Sun must pass through this cover to three solar cells, each 54 x 6.4 x 0.3 mm and at 8.7 mm pitch, which are set against its underside in 1.6 mm of clear resin. It closes a 60 x 30.4 mm toy housing with 1.5 mm walls, which has six windows, 5 mm wide and 1.6 mm high with their top edges 4.5 mm below the seam: one in the middle of each end, and on both sides 8 mm behind and 12 mm ahead of the centre. A motor 24.4 mm across lies crosswise with its axis 15.4 mm below the seam and 2 mm ahead of the centre, reaches from 11.9 mm right to 0.4 mm left of the centre, and must not lift; a loose wire may not reach the gears on its left, a child's thumb presses with 50 N, and 30,000 a year are needed.

Silicon breaks when it is bent at the surface of a plate. I make the top 1.2 mm thick, so with 1.6 mm of resin the cells lie near the middle of a 2.8 mm sandwich. Clear polycarbonate is tough enough for thumbs. A shallow groove across the underside leaves room for the ribbon that joins the cells.

Six hooks, 4.6 mm wide and 1.1 mm thick, hang inside the walls and snap into the windows. To pass the wall, each bends about 0.5 mm over some 4.9 mm, close to 4 % strain. That suits one closing at the factory, not regular opening, and only if the root is round. Each hook's outer face is stretched as it snaps in, and polycarbonate can crack if that face meets the skirt in a sharp corner, so I give the corner a 0.5 mm radius. The housing's wall stands only 0.1 mm from the hook, and a square rim would hold the lid 0.2 mm high on this round. I therefore ask the housing's designer for a 0.5 mm chamfer on the inner rim at each hook, 5 mm wide like the windows.

Three fingers reach down through the gaps between the cells, so they shade nothing. Two stop 0.2 mm above the motor and trap it. The third keeps the wire's slack from the gears.

The lid is injection moulded. The core forms the underside, and a small slide over each barb releases it.

The part in FreeCAD (millimetres):

```python
"""Lid. The housing's centre is at x = 18, y = 0 and its seam at z = 66.2; +x is ahead, +y left, +z up."""

from math import radians, sqrt, tan

import FreeCAD as App
import Part
from FreeCAD import Vector

DRAFT = 0.5
LEAN = tan(radians(DRAFT))
GRID = 10                                           # step that the toy's parts are placed by
CASE_X, CASE_L, CASE_W = 18, 60, 30.4
CASE_WALL, CASE_CORNER, CASE_DRAFT = 1.5, 3, 1
SEAM_Z = 66.2
RIB_TOP_Z = 59.4
LID_TOP_Z, LID_WALL, LID_EDGE = 69.2, 1.2, 2
LID_UNDER_Z = LID_TOP_Z - LID_WALL
SIDE_HOOK_XS = (GRID, 3 * GRID)
HOOK_W, HOOK_T, HOOK_PLAY = 4.6, 1.1, 0.1
HOOK_ROOT_R = 0.5                                   # the housing's inner rim needs a chamfer of this size at each hook
BARB_Z, BARB, BARB_H, BARB_LAND, BARB_PLAY = 61.7, 0.5, 1.3, 0.3, 0.2
GROOVE_W, GROOVE_DEPTH = 1.9, 0.15
FINGER_OFFSET, FINGER_W, FINGER_T, FINGER_GAP = 5, 3, 1.2, 0.2
CELL_PITCH = 8.7
MOTOR = (2 * GRID, 50.8)
MOTOR_D = 24.4
MOTOR_L = 12.3


def rounded_rectangle(length, width, radius, z):
    """A wire around the case's centre at height z."""
    x, y = length / 2 - radius, width / 2 - radius
    corners = ((x, y, 0), (-x, y, 90), (-x, -y, 180), (x, -y, 270))
    arcs = [Part.makeCircle(radius, Vector(CASE_X + cx, cy, z), Vector(0, 0, 1), angle, angle + 90) for cx, cy, angle in corners]
    lines = [Part.makeLine(a.Vertexes[-1].Point, b.Vertexes[0].Point) for a, b in zip(arcs, arcs[1:] + arcs[:1])]
    return Part.Wire([edge for pair in zip(arcs, lines) for edge in pair])


def case_block(length, width, radius, top_z):
    """A rounded block that stands on the seam and narrows upward by the case's draft."""
    inset = (top_z - SEAM_Z) * tan(radians(CASE_DRAFT))
    return Part.makeLoft([rounded_rectangle(length, width, radius, SEAM_Z),
                          rounded_rectangle(length - 2 * inset, width - 2 * inset, radius - inset, top_z)], True, True)


def hanging_block(x, y, top_z, length, width, height, draft):
    """A block that hangs from top_z, centred on x and y, and narrows downward."""
    wires = []
    for z, inset in ((top_z - height, height * tan(radians(draft))), (top_z, 0)):
        dx, dy = length / 2 - inset, width / 2 - inset
        wires.append(Part.makePolygon([Vector(x - dx, y - dy, z), Vector(x + dx, y - dy, z),
                                       Vector(x + dx, y + dy, z), Vector(x - dx, y + dy, z), Vector(x - dx, y - dy, z)]))
    return Part.makeLoft(wires, True, True)


def hook_placements():
    """A placement at the seam for each of the six hooks: origin on the case's outer face, x outward, z up."""
    sides = [(Vector(x, s * CASE_W / 2, SEAM_Z), s * 90) for x in SIDE_HOOK_XS for s in (-1, 1)]
    ends = [(Vector(CASE_X + s * CASE_L / 2, 0, SEAM_Z), 90 - s * 90) for s in (-1, 1)]
    return [App.Placement(at, App.Rotation(Vector(0, 0, 1), angle)) for at, angle in sides + ends]


def lid_tray():
    """The room inside the lid's skirt."""
    return case_block(CASE_L - 2 * CASE_WALL, CASE_W - 2 * CASE_WALL, CASE_CORNER - CASE_WALL, LID_UNDER_Z)


face, barb, root = -CASE_WALL - HOOK_PLAY, BARB_Z - BARB_PLAY - SEAM_Z, LID_UNDER_Z + HOOK_PLAY - SEAM_Z
lid = case_block(CASE_L, CASE_W, CASE_CORNER, LID_TOP_Z)
lid = lid.makeFillet(LID_EDGE, [e for e in lid.Edges if e.CenterOfMass.z > LID_TOP_Z - 0.01])
lid = lid.cut(lid_tray())

# Groove for the cells' ribbon
groove_l = CASE_W - 3 * CASE_WALL
lid = lid.cut(Part.makeBox(GROOVE_W, groove_l, 2 * GROOVE_DEPTH,
                           Vector(CASE_X - GROOVE_W / 2, -groove_l / 2, LID_UNDER_Z - GROOVE_DEPTH)))

# Six hooks that hang inside the case wall, each with a lead-in under its barb and a round at its root, where snapping in stretches it
points = [(face + HOOK_ROOT_R, 0), (face + 2 * HOOK_ROOT_R, 0), (face + 2 * HOOK_ROOT_R, root),
          (face - HOOK_T - 2 * GRID * LEAN, root), (face - HOOK_T, barb - BARB_H), (face - HOOK_PLAY, barb - BARB_H), (face + BARB, barb - BARB_LAND),
          (face + BARB, barb), (face, barb), (face, -HOOK_ROOT_R)]
points = [Vector(x, -HOOK_W, z) for x, z in points]
bend = HOOK_ROOT_R * (1 - sqrt(0.5))
root_round = Part.Arc(points[-1], Vector(face + bend, -HOOK_W, -bend), points[0]).toShape()
profile = Part.Face(Part.Wire(Part.makePolygon(points).Edges + [root_round]))
hook = profile.extrude(Vector(0, 2 * HOOK_W, 0))
hook = hook.common(hanging_block(0, 0, root, GRID, HOOK_W, GRID, CASE_DRAFT))
hooks = [hook.transformed(placement.toMatrix()) for placement in hook_placements()]

# Fingers reach down between the cells: two trap the motor, a third keeps the wire's slack from the gears
motor_room = Part.makeCylinder(MOTOR_D / 2 + FINGER_GAP, MOTOR_L, Vector(MOTOR[0], 0, MOTOR[1]), Vector(0, -1, 0))
fingers = [hanging_block(MOTOR[0] + sx * FINGER_OFFSET, sy * CELL_PITCH / 2, LID_UNDER_Z,
                         FINGER_W, FINGER_T, LID_UNDER_Z - RIB_TOP_Z, DRAFT).cut(motor_room)
           for sx, sy in ((-1, -1), (1, -1), (1, 1))]

result = lid.fuse(hooks + fingers).removeSplitter()
Part.show(result)
```
